- Carries a water-cooled laser tube, about 4 kg filled, behind a machine's rear wall.
- Datum: shelf top, under the tube's axis; x from the machine's middle, y rearward.
- Wall face at y -123; side walls 2277 mm apart; supports below at x ±885.
- M5 for tube saddles: x -446 and 354, y ±35.
- M4 for a mirror foot: (-1037, -29), (-1021, -13). For a flow switch: x -700, y 51 and 99.
- Hood screws, M5 from below: x ±1122, y 75, with 3 mm sideways adjustment; 100 N down at each.
- 28 mm conduits: x 965 and 1040, y -92.
- At the rear, y 113: M14 hose unions 21 mm up at x -300 and 780; M4 switch studs 44 mm up at x 1070 and 1090. A lid's edge meets it 44 mm up.
- Leaks must not pool.
- 300 a year.

One folded sheet can be shelf, splash edge and bracket. I use 2 mm DC01, laser-cut and welded to the wall and the supports. At 2270 mm long it clears each side wall by 3.5 mm.

The front edge turns down to 24 mm below the top, giving a flat face to weld against the wall. The rear edge turns up 59 mm. That holds the unions and the switch, laps 15 mm above the lid's edge, and stiffens the side that has no wall behind it.

Saddles, mirror and flow switch screw into clinch nuts, so nothing has to be held from below. The hood's two holes are slots with 6 mm of play. Conduit holes are 28.2 mm, a close fit for welding all round. Eight 9 mm drains lie near the rear lip, at y 90. The shelf is level, so with drains only towards its ends, at x -980, -780, 700 and 840, leaks would pool in the 1480 mm between x -780 and 700, where a hose union and the flow switch are. Four more stand in that stretch, at x -480, -180, 120 and 420; no two neighbours are over 300 mm apart, and only a film is left to wipe up.

The part in OpenSCAD (millimetres):

```openscad
// Tube shelf.

$fn = 96;

HALF = 1140;  // half the cabinet's width
TOP_Z = 740;
LONG_BEND_R = 3;
FRAME_PLAY = 6;
UNION_HOLE = 14.3;
CLINCH_HOLE_4 = 5.4;  // self-clinching nuts
CLINCH_HOLE_5 = 6.4;
GUIDE_H = 28;
DECK_T = 3;
DECK_Z = TOP_Z + DECK_T;
HOOD_SCREW_X = 1122;
GUIDE_TALL = 60;
GUIDE_Z = DECK_Z + GUIDE_TALL;
WALL_Y = 1340;
WALL_T = 2;
END_Z = GUIDE_Z + GUIDE_H;
END_T = 10;
BEAM_Z = END_Z + END_T;
LIGHT_X = -1050;
TUBE_X = -80;
TUBE_Y = 1465;
SADDLE_XS = [-400, 400];
SADDLE_FEET = [[34, -35], [34, 35]];
MIRROR_FOOT_BOLTS = [[-11, -30], [11, -30]];
REAR_Y = 1600;
SHELF_Z = BEAM_Z;
SHELF_LIP_Z = 900;
SHELF_HALF = HALF - 5;
TAIL_SCREW_Y = 1540;
RISER_XS = [965, 1040];
RISER_Y = 1373;
CONDUIT_D = 28;
FLOW_AT = [-700, 1540];
WATER_XS = [780, -300];
WATER_Z = 862;
DRAIN_D = 9;
DRAINS = [for (x = [-980, -780, -480, -180, 120, 420, 700, 840]) [x, 1555]];
LID_SWITCH_X = 1080;
LID_SWITCH_Z = 885;
LID_SWITCH_BOLTS = [-10, 10];
DOOR_LEG = 22;
SHELF_REAR = REAR_Y - DOOR_LEG;
SIDES = [-1, 1];

FLOW_SCREWS = [for (s = SIDES) FLOW_AT + [0, s * 24]];
// the mirror's foot stands at 45 degrees to the shelf
MIRROR_SCREWS = [for (b = MIRROR_FOOT_BOLTS)
    [LIGHT_X - (b[0] + b[1]) / sqrt(2), TUBE_Y + (b[1] - b[0]) / sqrt(2)]];
SADDLE_SCREWS = [for (x = SADDLE_XS, foot = SADDLE_FEET) [TUBE_X + x, TUBE_Y] + foot];

t = WALL_T;
front = WALL_Y + WALL_T - TUBE_Y;
rear = SHELF_REAR - TUBE_Y;
eps = 0.1;

function arc(centre, r, from, to, steps = 24) =
    [for (i = [0:steps])
        let (a = from + (to - from) * i / steps)
        centre + r * [cos(a), sin(a)]];

// The section of the folded sheet, front lip down and rear lip up.
module section() {
    inside = LONG_BEND_R;
    outside = LONG_BEND_R + t;
    front_bend = [front + outside, -outside];
    rear_bend = [rear - outside, inside];
    lip = SHELF_LIP_Z - SHELF_Z;
    polygon(concat(
        [[front, -24], [front + t, -24]],
        arc(front_bend, inside, 180, 90),
        arc(rear_bend, outside, 270, 360),
        [[rear, lip], [rear - t, lip]],
        arc(rear_bend, inside, 360, 270),
        arc(front_bend, outside, 90, 180)
    ));
}

// Holes down through the shelf, at points in the cabinet's plan.
module holes(d, points) {
    for (p = points)
        translate([p[0], p[1] - TUBE_Y, -t - eps])
            cylinder(d = d, h = t + 2 * eps);
}

// Holes through the rear lip, at [x, z] points of the cabinet.
module lip_holes(d, points) {
    for (p = points)
        translate([p[0], rear + eps, p[1] - SHELF_Z])
            rotate([90, 0, 0])
                cylinder(d = d, h = t + 2 * eps);
}

module slot(width, play, point) {
    hull()
        holes(width, [for (s = SIDES) point + [s * play / 2, 0]]);
}

difference() {
    rotate([90, 0, 90])
        linear_extrude(height = 2 * SHELF_HALF, center = true)
            section();

    holes(DRAIN_D, DRAINS);
    for (s = SIDES)
        slot(6.6, FRAME_PLAY, [s * HOOD_SCREW_X, TAIL_SCREW_Y]);
    holes(CLINCH_HOLE_5, SADDLE_SCREWS);
    holes(CLINCH_HOLE_4, concat(FLOW_SCREWS, MIRROR_SCREWS));
    holes(CONDUIT_D + 0.2, [for (x = RISER_XS) [x, RISER_Y]]);
    lip_holes(UNION_HOLE, [for (x = WATER_XS) [x, WATER_Z]]);
    lip_holes(4, [for (u = LID_SWITCH_BOLTS) [LID_SWITCH_X + u, LID_SWITCH_Z]]);
}
```
